Each corner of a delivery robot stands on a castor that slides upright against a spring. This part joins castor and spring.
- Datum: the face on which the castor's collar seats, z up, mm.
- Castor: threaded stem M10 x 15, changed from below in service.
- Two plastic bushes, bore 20.06, guide it between z 0.5 and 71.5. The upper one's top face must end the downward travel, 1.5 below the normal height.
- Spring: 24 outside, 17 inside; its lower end rests at z 77.
- A rubber stop above ends at z 112, and must be met after 8 of upward travel.
- Load: 132 N standing. A sill strikes the wheel with 400 N up and 500 N back, at an axle 40 below the datum and 22 behind the stem.
- Floor water and grit. 2,400 a year.

Everything lies on one axis, so this is a turned piece. I take 6061-T6 aluminium and hard-anodise it, because it slides in plastic bushes among grit. A coat 0.05 mm thick grows half outward and adds 0.05 mm to the diameter, so the shank is turned to 19.91 mm and finishes at 19.96. The M10 thread is plugged during anodising, or the coat could bind the castor's stem.

The shank is 19.96 mm, 0.1 mm free in the bushes. A 28 mm collar at z 73 to 77 does three jobs: the spring sits on it, its underside stops on the upper bush after 1.5 mm, and two flats 24 mm apart take a spanner while the castor is screwed in or out. Above it a 16 mm spigot centres the spring and ends at z 104, 8 mm below the rubber stop.

The sill blow bends the shank most at the lower bush, about 49 mm above the axle: 500 × 49 + 400 × 22 gives 33 N m. Round the M10 thread the section modulus is about 730 mm³, so the stress is 46 MPa, far below yield. The thread is 18 mm deep for the 15 mm stem.

The model, in OpenSCAD:

```openscad
// Castor plunger. The castor is screwed into its foot, while a spanner holds the collar. The collar carries the spring and ends the droop; the spigot meets the buffer.

$fn = 96;

SIDES = [-1, 1];
BASE_Z = 70;
TOP_Z = 192;
CASTOR_M = 10;
CASTOR_BUMP = 8;
CASTOR_SPRING_FITTED_LENGTH = 45;
CASTOR_SEAT_Z = TOP_Z - CASTOR_SPRING_FITTED_LENGTH;
CASTOR_BUFFER = [15, 10];
PLUNGER_D = 19.96;
PLUNGER_COLLAR = [28, 4];
PLUNGER_FLATS = 24;
PLUNGER_SPIGOT_D = 16;
EDGE = 0.5;  // chamfer on turned and milled edges
eps = 0.01;

// What two flats take off a round piece.
module spanner_flats(size, z, length) {
    for (s = SIDES)
        translate([-size / 2, s * size - size / 2, z - eps])
            cube([size, size, length + 2 * eps]);
}

PLUNGER_SEAT = CASTOR_SEAT_Z - BASE_Z;
PLUNGER_L = TOP_Z - CASTOR_BUFFER[1] - CASTOR_BUMP - BASE_Z;
PLUNGER_SHANK = PLUNGER_SEAT - PLUNGER_COLLAR[1];
PLUNGER_TAP = 18;
PLUNGER_CORE = 8.5;
PLUNGER_DRILL = 23;

module turned_body() {
    rotate_extrude()
        polygon([
            [0, 0],
            [PLUNGER_D / 2 - EDGE, 0],
            [PLUNGER_D / 2, EDGE],
            [PLUNGER_D / 2, PLUNGER_SHANK],
            [PLUNGER_COLLAR[0] / 2, PLUNGER_SHANK],
            [PLUNGER_COLLAR[0] / 2, PLUNGER_SEAT],
            [PLUNGER_SPIGOT_D / 2, PLUNGER_SEAT],
            [PLUNGER_SPIGOT_D / 2, PLUNGER_L - EDGE],
            [PLUNGER_SPIGOT_D / 2 - EDGE, PLUNGER_L],
            [0, PLUNGER_L]
        ]);
}

module plunger() {
    difference() {
        turned_body();
        spanner_flats(PLUNGER_FLATS, PLUNGER_SHANK, PLUNGER_COLLAR[1]);
        translate([0, 0, -eps])
            cylinder(d = PLUNGER_CORE, h = PLUNGER_DRILL + eps);
        translate([0, 0, -eps])
            cylinder(d = CASTOR_M, h = PLUNGER_TAP + eps);  // M10
    }
}

plunger();
```
